- Top plate of a robot's mast; the camera head stands on it.
- Mast: aluminium square tube, 80 mm outside, 3 mm wall. Its axis is the datum.
- The head rests on four rubber mounts, 20 mm across, each with an M6 stud 10 mm long. They sit 27 mm either side of the axis, two of them 27 mm ahead and two 55 mm behind.
- A slip ring 22 mm across hangs 6 mm down into the plate on the axis, and the head's leads pass beside it.
- Body covers are lowered over the finished mast. Their narrowest opening reaches 46 mm to either side of the axis, 44 mm ahead and 74 mm behind.
- Load: 8 kg of head, three times its weight on bumps.
- Sheltered, but damp.
- 12 a year.

The rear mounts lie 15 mm behind the tube, so the plate has to overhang there. I cut it from 8 mm aluminium plate, 84 × 108 mm, and set it 12 mm to the rear of the mast's axis. It is welded to the tube; 2 mm of ledge at the front and sides gives the weld a corner to lie in.

Thickness comes from the thread, not from bending. The rear pair carries about a third of 235 N, which bends the overhang at under 2 MPa, while four M6 threads want about 8 mm of aluminium. The studs then stand 2 mm out below, which harms nothing.

A 40 mm hole on the axis leaves 9 mm all round the slip ring for leads. The corners are rounded by 5 mm. The covers' opening passes the plate with 2 mm to spare at the front, 4 mm at the sides and 8 mm at the rear.

The model, in build123d:

```python
"""Mast crown."""

from build123d import *

X, Y, Z = Vector(1, 0, 0), Vector(0, 1, 0), Vector(0, 0, 1)
SIDES = (1, -1)
CUT = Mode.SUBTRACT
CROWN = (84, 108, 8)
CROWN_Y = 12
CROWN_WAY = 40
DAMPERS = [(s * 27, y) for y in (-27, 55) for s in SIDES]


def facing(point, way=Z, x=None):
    """The place at point whose z points along way."""
    return Location(Plane(origin=tuple(point), z_dir=way, x_dir=x or (Y if abs(Vector(way).X) > 0.9 else X)))


def pegs(points, way, d, length, mode=Mode.ADD):
    with Locations(*[facing(p, way) for p in points]):
        Cylinder(d / 2, length, align=(Align.CENTER, Align.CENTER, Align.MIN), mode=mode)


def holes(points, way, d, depth):
    pegs(points, way, d, depth, CUT)


def level(points, z):
    return [(x, y, z) for x, y in points]


def prism(sketch, axis, start, end, mode=Mode.ADD):
    """Extrudes along an axis; the sketch's u and v are the two other axes in alphabetical order."""
    plane = {"x": Plane.YZ.offset(start), "y": Plane.XZ.offset(-start), "z": Plane.XY.offset(start)}[axis]
    extrude(plane * sketch, amount=end - start, dir={"x": X, "y": Y, "z": Z}[axis], mode=mode)


def rounded(w, h, r, at=(0, 0)):
    with BuildSketch() as sketch:
        with Locations(at):
            RectangleRounded(w, h, r)
    return sketch.sketch


with BuildPart() as crown:
    prism(rounded(CROWN[0], CROWN[1], 5, (0, CROWN_Y)), "z", 0, CROWN[2])
    holes([(0, 0, 0)], Z, CROWN_WAY, CROWN[2])
    holes(level(DAMPERS, 0), Z, 6, CROWN[2])

result = crown.part
```
